Sixty a year of a small piece that locks a disc-shaped robot leg to its shaft.

The shaft is 8 mm in diameter with a flat 3 mm from its axis. The leg's hub cradles the round side and ends 0.5 mm below the flat. Two 4.5 mm holes run through the hub toward the flat, 7.5 mm to either side of the axis. They lie 9 mm in from the leg's outer face, and their screws are reached from outside, at the leg's rim. Your piece lies on the flat and takes the screws' pull.

Along the shaft, the leg's web fills the first 2.5 mm from the outer face, with a 3 mm fillet at its foot. The flat ends at 14 mm. A stalled motor can put 8 N m on one leg, in either direction. The leg is open on this side, so expect rain and mud.

Torque tries to roll the shaft's flat out from under the bar. The flat is 5.3 mm wide, so contact can shift 2.65 mm at most before it slips. Without help from friction, 8 N m needs 8 / 0.00265 = 3.0 kN of clamping, about 1.5 kN a screw. Two M4 screws give that.

The bar is 24 x 10 x 8 mm, sawn from flat 6061 and tapped right through at ±7.5 mm, so the screws need no nuts in the muddy side of the leg. At stall the nearer screw carries about 2.0 kN, which bends the bar with 9.9 N m. On 107 mm³ that is 93 MPa.

Centred 9 mm in, the 10 mm width reaches from 4 to 14 mm. It clears the web's fillet by just under 0.1 mm, and its inner edge meets the end of the flat, which stops the leg from sliding inward.

CAD program (OpenSCAD, mm):

```openscad
// Clamp bar.

$fn = 96;

HUB_L = 24;
BAR_W = 10;
BAR_T = 8;
HUB_SCREW_X = 7.5;
HUB_SCREW_D = 4;
eps = 0.01;

// Holes along z, from z upward.
module holes(places, diameter, z, depth) {
    for (p = places)
        translate([p[0], p[1], z])
            cylinder(d = diameter, h = depth);
}

difference() {
    translate([-HUB_L / 2, -BAR_W / 2, 0])
        cube([HUB_L, BAR_W, BAR_T]);
    holes([[-HUB_SCREW_X, 0], [HUB_SCREW_X, 0]], HUB_SCREW_D, -eps, BAR_T + 2 * eps);
}
```
